This is the propeller for two of the four rotors on a 4-inch drone, turning clockwise seen from above. Quantity: 2,000 a year.

Datum: motor axis, at the flat seat on the motor's crown. The seat is 9.6 mm across. A 1.48 mm shaft tip stands 4.5 mm above it and centres the propeller. Two M2 x 8 cap screws, with heads 3.8 mm across, go down into threads at ±2.5 mm and need 2 mm of engagement. At right angles to them, 3 mm from the axis, the seat has two 2 mm holes that may take a moulding stub.

The next rotor's axis is 108.3 mm away and has the same diameter. At 23 mN·m we want about 3 N of lift near 25,500 rpm, and 5.5 N in bursts. In hover, low drag decides flight time. Pilots replace propellers often, so they must be cheap.

Two blades of 101.5 mm diameter leave 6.8 mm to the next rotor's circle. Efficiency asks for real aerofoils: a round nose, slight camber and a thin tail. I mould it in unfilled PA6, which flows into a trailing edge of 0.4 mm and bends before it breaks.

The blade angle falls from 28° at the root to 11° at the tip, which holds the pitch near 60 mm over the outer half. The chord is widest, about 14 mm, at a third of the radius. Thickness falls from 1.9 mm at the root to 0.7 mm at the tip, because bending is greatest by the hub. The root is still the place to watch in a burst test.

The hub is 6 mm high, which leaves an 8 mm screw its 2 mm of thread. It has a 1.5 mm bore, two 2.2 mm holes and 1° of draft. Between and above the blades the wall narrows upward. Under them the lower mould half forms it, and would catch by up to 0.08 mm on a foot wider than the wall above, so under each blade the wall widens upward by 1° from the 9.6 mm foot. The gate goes under the hub, where its stub drops into a hole in the seat.

CAD program (CadQuery, mm):

```python
"""Propeller CW."""

import math
import cadquery as cq

M2_CLEAR = 2.2
HUB_D, HUB_H, HUB_BORE, HUB_HOLE, PROP_SCREWS, DRAFT = 9.6, 6, 1.5, M2_CLEAR, 5, 1
TRAILING_T, CAMBER = 0.4, 0.035                     # the thinnest trailing edge that fills
BLADE = [(3.4, 3, 3, 4.6, 28, 1.9), (6, 4.7, 3.7, 5.2, 27, 1.7), (10, 6.2, 5, 5.9, 24.5, 1.5), (15, 6.9, 5.9, 6.3, 23.5, 1.4),
         (20, 7.3, 5.4, 6.3, 22.5, 1.3), (25, 7.5, 4.1, 6.2, 20.5, 1.2), (30, 7.4, 2.8, 6, 18, 1.2), (35, 7.1, 1.8, 5.8, 15.5, 1.2),
         (40, 6.7, 1, 5.5, 13.5, 1.2), (44.5, 5.8, 0.5, 5.1, 12, 1.1), (48.3, 4.3, 0.3, 4.7, 11.5, 0.9), (50.7, 1.7, 0.1, 4.3, 11, 0.7)]


def pairs(*points):
    return [(side * x, y) for x, y in points for side in (1, -1)]


def half_section(points):
    """The section (radius, z) of a turned piece."""
    return cq.Workplane("YZ").polyline(points).close()


STATIONS = (-1, -0.85, -0.65, -0.4, -0.2, 0, 0.2, 0.4, 0.65, 0.85, 1)


def camber_point(row, s):
    """On the camber line, at a share s of the chord behind the nose."""
    r, lead, trail, z, angle, _ = row
    chord = lead + trail
    return cq.Vector(r, s * chord - lead, z - s * chord * math.tan(math.radians(angle)) + 4 * CAMBER * chord * s * (1 - s))


def blade_section(row):
    """An aerofoil with a round nose, thickest at a third of its chord."""
    *_, angle, thick = row
    height = lambda u: u * (TRAILING_T + 2.6 * (thick - 0.6 * TRAILING_T) * (1 - u * u)) / 2 / math.cos(math.radians(angle))
    points = [camber_point(row, u * u) + cq.Vector(0, 0, height(u)) for u in STATIONS]
    return cq.Wire.assembleEdges([cq.Edge.makeSpline(points, parameters=list(STATIONS)), cq.Edge.makeLine(points[-1], points[0])])


# The lower mould half forms the hub's wall under a blade, so there it widens upward. This piece ends inside the blade
# and reaches just past its nose and tail; its sides lean, so that the mould halves close on a slope.
nose, tail = (camber_point(BLADE[0], s) for s in (-0.07, 1.07))
wide = HUB_D / 2 + HUB_H * math.tan(math.radians(DRAFT))
wall = (
    half_section([(0, 0), (HUB_D / 2, 0), (wide, HUB_H), (0, HUB_H)])
    .revolve(360, (0, 0, 0), (0, 1, 0))
    .intersect(
        cq.Workplane("YZ")
        .polyline([(nose.y - 0.4, 0), (nose.y, nose.z), (tail.y, tail.z), (tail.y + 0.4, 0)])
        .close()
        .extrude(HUB_D)
    )
)

blade = cq.Workplane(obj=cq.Solid.makeLoft([blade_section(row) for row in BLADE]))
top = HUB_D / 2 - HUB_H * math.tan(math.radians(DRAFT))
hub = (
    half_section([(0, 0), (HUB_D / 2, 0), (top, HUB_H - 0.2), (top - 0.2, HUB_H), (0, HUB_H)])
    .revolve(360, (0, 0, 0), (0, 1, 0))
)
holes = (
    cq.Workplane("XY")
    .circle(HUB_BORE / 2)
    .pushPoints(pairs((PROP_SCREWS / 2, 0)))
    .circle(HUB_HOLE / 2)
    .extrude(2 * HUB_H, both=True)
)

result = (
    blade
    .union(blade.rotate((0, 0, 0), (0, 0, 1), 180))
    .union(hub)
    .union(wall)
    .union(wall.rotate((0, 0, 0), (0, 0, 1), 180))
    .cut(holes)
)
```
